You are designing the worm of a winch: one turn of it moves a bronze wheel by one of its 60 teeth. Right-hand thread, 1,000 a year, running in oil.

Datum is the plane through the wheel's axis, square to yours, plus toward the spur gears. The wheel's axis is 92 mm away. Its pitch circle passes 16.8 mm from your axis, and there its teeth have a pitch of 7.87 mm. At 18.15 mm from your axis they are 4.3 mm thick, with 20 degree flanks and 0.25 mm of backlash. Their tips come to 15.8 mm from your axis, their roots lie at 21.3.

- Angular contact bearings 20 x 52 x 15: ±53 to ±68. The worm enters through their seats.
- Lip seal for a 20 mm shaft: 70 to 77
- Spur gear, bore 20: 139.5 to 157.5, kept by a DIN 471 ring on its inner side; key 6 x 6 x 16
- Needle bearing, 20 mm, rollers directly on the shaft: 160 to 172
- Brake hub, bore 20: −68 to −125; key 6 x 6 x 16 at its middle
- Brake plate, bore 20.5, turning loosely: −127 to −135

Thrust reaches 23.7 kN, driving torque about 53 N m.

Sliding under 23.7 kN calls for a hard, smooth thread on a tough core, so I use 16MnCr5, case hardened 0.6 mm deep. The journals are ground and the thread polished.

The outside is 41.3 mm and the root 30.05, which leaves 0.6 and 0.75 mm to the wheel's roots and tips. At 18.15 mm the groove is 4.7 mm wide, for the 4.3 mm bronze tooth, its backlash and the room it needs to roll through, so the thread itself is only 3.2 mm thick: the stronger steel gives way to the bronze. The lead angle is 3.95 degrees, low enough to resist back-driving at rest.

Full thread runs to 24 mm each side of the middle, six pitches for the two or three teeth in mesh. Then it tapers to a 27 mm neck, below the root, so the cutter runs out freely. The neck's ends at ±53 are the bearing shoulders that take the thrust.

Bearing seats are 20.01 mm for a light press. Beyond them the shaft is 19.99, so gear, hub and bearings slide over it. It ends at −134.5 and +171.5.

CAD program (CadQuery, mm):

```python
"""Worm."""

from math import asin, cos, degrees, pi, radians, tan
import cadquery as cq

GEAR_KEY = (6, 6, 16, 3.5)
WORM_MODULE = 2.5
FLANK_ANGLE = 20
WORM_D, WORM_HALF, WORM_NECK_D = 41.3, 28, 27
WORM_ROOT_GAP = 2.4  # a wide groove: the hard thread is thinned in favour of the bronze teeth
WORM_PITCH_D = WORM_D - 2 * WORM_MODULE
WORM_ROOT_D = WORM_D - 4.5 * WORM_MODULE
LEAD_ANGLE = degrees(asin(WORM_MODULE / WORM_PITCH_D))
WORM_LEAD = pi * WORM_MODULE / cos(radians(LEAD_ANGLE))
BEARING_W = 15
BEARING_Z = 53
JOURNAL_D = 20
JOURNAL_PLAY = 0.01
BEARING_GRIP = 0.01
GEAR_FACE = 18
OUTER_GEAR_Z = 139.5
SHAFT_TIP = 171.5
PLATE_T = 8
HUB_Z = BEARING_Z + BEARING_W
HUB_LENGTH = 57
CAM_Z = 127


def half_section(*points):
    """A half section for revolving about Z, from (diameter, z) points."""
    return cq.Workplane("XZ").polyline([(d / 2, z) for d, z in points]).close()


def key_seats(key, shaft_d, *heights):
    """Keys lying on a shaft, toward +X."""
    return (
        cq.Workplane("YZ", origin=(shaft_d / 2 - key[3], 0, 0))
        .pushPoints([(0, z) for z in heights])
        .slot2D(key[2], key[0], 90)
        .extrude(key[1])
    )


def make_ring(inside, outside, length):
    return cq.Workplane("XY").circle(outside / 2).circle(inside / 2).extrude(length)


def worm_half(tip):
    """(diameter, z) from the thread's middle out to one end."""
    seat, slim, out = JOURNAL_D + BEARING_GRIP, JOURNAL_D - JOURNAL_PLAY, BEARING_Z + BEARING_W
    return [(WORM_D, WORM_HALF - 4), (WORM_NECK_D, WORM_HALF + 2), (WORM_NECK_D, BEARING_Z), (seat, BEARING_Z), (seat, out), (slim, out + 1), (slim, tip - 1), (slim - 2, tip)]


rear, depth = CAM_Z + PLATE_T - 0.5, (WORM_D - WORM_ROOT_D) / 2 + 0.5
root, top = WORM_ROOT_GAP / 2, WORM_ROOT_GAP / 2 + depth * tan(radians(FLANK_ANGLE))

worm = half_section(
    (0, -rear), *[(d, -z) for d, z in worm_half(rear)[::-1]], *worm_half(SHAFT_TIP), (0, SHAFT_TIP)
).revolve(360, (0, 0, 0), (0, 1, 0))

groove = half_section((WORM_ROOT_D, -root), (WORM_ROOT_D + 2 * depth, -top), (WORM_ROOT_D + 2 * depth, top), (WORM_ROOT_D, root))
helix = cq.Wire.makeHelix(WORM_LEAD, WORM_LEAD, WORM_PITCH_D / 2)
turn = groove.sweep(cq.Workplane(obj=helix), isFrenet=True)
for k in range(-4, 5):  # a groove lies on the +Y side at Z = 0
    worm = worm.cut(turn.translate((0, 0, (k - 0.25) * WORM_LEAD)))

worm = worm.cut(make_ring(19, 22, 1.3).translate((0, 0, OUTER_GEAR_Z - 1.3)))  # DIN 471 groove
worm = worm.cut(key_seats(GEAR_KEY, JOURNAL_D, OUTER_GEAR_Z + GEAR_FACE / 2, -HUB_Z - HUB_LENGTH / 2))

result = worm
```
